An M5 spindle stands in the slot of a clamp arm and is locked by a thin nut, 8 mm across flats, above and below. The arm is two parallel rails, each 2 mm wide and 10 mm deep, with a 6 mm slot between them, so 10 mm over both. This part sits between nut and rails on either face. It must spread the nut's load, let the spindle be reset along the slot, and not spin round with the nut. The spindle may push on it with 600 N. It is used indoors, two to a clamp, 80 a year.

The nut alone would bear on barely 1 mm of each rail, and a round washer would turn with it. So this is a saddle: a flat plate with a lip down each side of the arm.

It is laser cut from 1.5 mm S235 and formed over a mandrel. The load is mostly squeezed straight from nut to rail, so mild steel is enough. The plate is 15 mm long, with a 5.5 mm hole for the spindle.

The lips stand 12.4 mm apart inside. That is the 10 mm arm plus a 1.2 mm bend radius each side, so when the washer is centred and square, the flat rests on the full width of both rails and the bends do not ride on their corners. There is nothing to spare: the bends start right at the rails' edges, and ride up on the corners as soon as the washer shifts or turns. Each lip is 9 mm long, and its face stops the washer at about 13 degrees, but by then the bends have lifted the flat. So hold the washer centred and square while the nut is tightened.

The model, in build123d:

```python
"""Saddle washer."""

from math import cos, radians, sin
from build123d import *

CLEARANCE = {3: 3.4, 4: 4.5, 5: 5.5}
SADDLE_T, SADDLE_R, SADDLE_L, SADDLE_LIP_L, SADDLE_LIP_H, SADDLE_INSIDE = 1.5, 1.2, 15, 9, 2, 12.4


def strip(plane, start, runs, thickness, heading=0):
    """The edge view of bent sheet. runs: flat lengths, and (angle, inside radius) for bends."""
    with BuildSketch(plane) as sketch:
        with BuildLine():
            at = Vector(start)
            for run in runs:
                if isinstance(run, tuple):
                    at = JernArc(at, (cos(radians(heading)), sin(radians(heading))), run[1] + thickness / 2, run[0]) @ 1
                    heading += run[0]
                else:
                    at = PolarLine(at, run, heading) @ 1
        trace(line_width=thickness)
    return sketch.sketch


flat, lip = SADDLE_INSIDE / 2 - SADDLE_R, SADDLE_LIP_L / 2
with BuildPart() as washer:
    extrude(strip(Plane.YZ, (-(SADDLE_INSIDE + SADDLE_T) / 2, -SADDLE_R), [(-90, SADDLE_R), 2 * flat, (-90, SADDLE_R)], SADDLE_T, 90), lip, both=True)
    with BuildSketch():
        with BuildLine():
            ThreePointArc((lip, -flat), (SADDLE_L / 2, 0), (lip, flat))
            Line((lip, flat), (0, flat))
            Line((lip, -flat), (0, -flat))
            mirror(about=Plane.YZ)
        make_face()
    extrude(amount=SADDLE_T, dir=(0, 0, 1))
    with BuildSketch(Plane.XZ.offset(SADDLE_INSIDE / 2), Plane.XZ.offset(-SADDLE_INSIDE / 2 - SADDLE_T)):
        with BuildLine():
            ThreePointArc((-lip, -SADDLE_R), (0, -SADDLE_R - SADDLE_LIP_H), (lip, -SADDLE_R))
            Line((lip, -SADDLE_R), (-lip, -SADDLE_R))
        make_face()
    extrude(amount=SADDLE_T, dir=(0, -1, 0))
    Hole(CLEARANCE[5] / 2)

result = washer.part
```
